- Threaded outlet at the bottom of a drone's 10-litre spray tank.
- Datum: its sealing face, which looks down.
- Tank: HDPE with a 3 mm wall and a 25 mm hole; its outside lies 13 mm above the datum.
- Outlet cap: M36 × 2 inside thread, 11.5 mm long, screwed home against the datum face. Its side port must then look at the pump.
- The cap's O-ring seals between 27 and 31 mm diameter; the cap stops hard on the face outside it.
- A strainer's 25 mm rim sits in the cap and must not rise out of it. Its thimble, 21 mm wide, stands up through the neck to 26 mm above the datum.
- The joint to the tank is permanent and must not leak. Crop chemicals, less than 0.1 bar.
- 300 a year.

A permanent, tight joint to an HDPE tank calls for the same plastic, because then the two can be welded. I turn the neck from thick-walled HDPE tube, and its round shape lets it be spin-welded. At 300 a year the lathe also cuts the M36 × 2 thread without a threaded mould. The welding machine holds the neck in a threaded socket that stops on the sealing face, as the cap does, and must halt at a set angle, so that the tight cap's port looks at the pump.

A 25 mm spigot centres the neck in the hole through the tank's wall. The shoulder round it rests on the tank and is welded there. The weld melts away about 0.5 mm: turned to its finished length, the neck would sink that far and leave 1 mm of the 1.5 mm gap between cap and tank. So the shoulder is turned 13.5 mm from the sealing face and the spigot 2.5 mm long; welded, they come to 13 mm and 3 mm, and the spigot fills the hole. The 0.5 mm is still to be set by a trial weld.

A shoulder as wide as the thread would press its bead out into that gap, where it could hold the cap off its sealing face. Beside the tank the neck therefore steps down to 32 mm, below the thread's root at 33.5 mm. That leaves a weld 3.5 mm wide, which presses out at most 157 mm³; the step has room for 320 mm³. Any bead that still stands out past the thread must be trimmed flush.

The thread is 11.5 mm long, as the cap needs. The tank begins 1.5 mm beyond it, so the cap meets the sealing face before it can touch the tank. That face is flat out to 34 mm, which covers the O-ring and leaves a narrow land for the hard stop.

The 22 mm bore lets the strainer's 21 mm thimble through with 0.5 mm to spare all round, yet is smaller than the strainer's 25 mm rim and so holds it down.

CAD program (FreeCAD, mm):

```python
"""Sump neck, drawn upside down: z = 0 is the sealing face, and the spigot points to -z."""

import FreeCAD as App
import Part
from FreeCAD import Vector

TANK_WALL = 3
NECK_LEAD = 2
SUMP_D = 36
SUMP_MOUTH = 25
SUMP_BORE = 22
SUMP_L = 13  # from the sealing face to the tank, once welded
SUMP_THREAD = 11.5
SUMP_STEP = 32  # below the thread's root; the weld's bead lies round it
WELD_STOCK = 0.5  # melts away; to be set by a trial weld


def turned(profile):
    """Revolves points (diameter, height) about the z axis."""
    points = [Vector(d / 2, 0, z) for d, z in profile]
    face = Part.Face(Part.makePolygon(points + points[:1]))
    return face.revolve(Vector(0, 0, 0), Vector(0, 0, 1), 360)


thread = SUMP_D
spigot = SUMP_MOUTH
bore = SUMP_BORE
length = SUMP_L

ring = turned([(bore, 0), (thread - NECK_LEAD, 0), (thread, -NECK_LEAD), (thread, -SUMP_THREAD), (SUMP_STEP, -SUMP_THREAD), (SUMP_STEP, -length - WELD_STOCK),
               (spigot, -length - WELD_STOCK), (spigot, -length - TANK_WALL), (bore, -length - TANK_WALL)])

result = ring
Part.show(result)
```
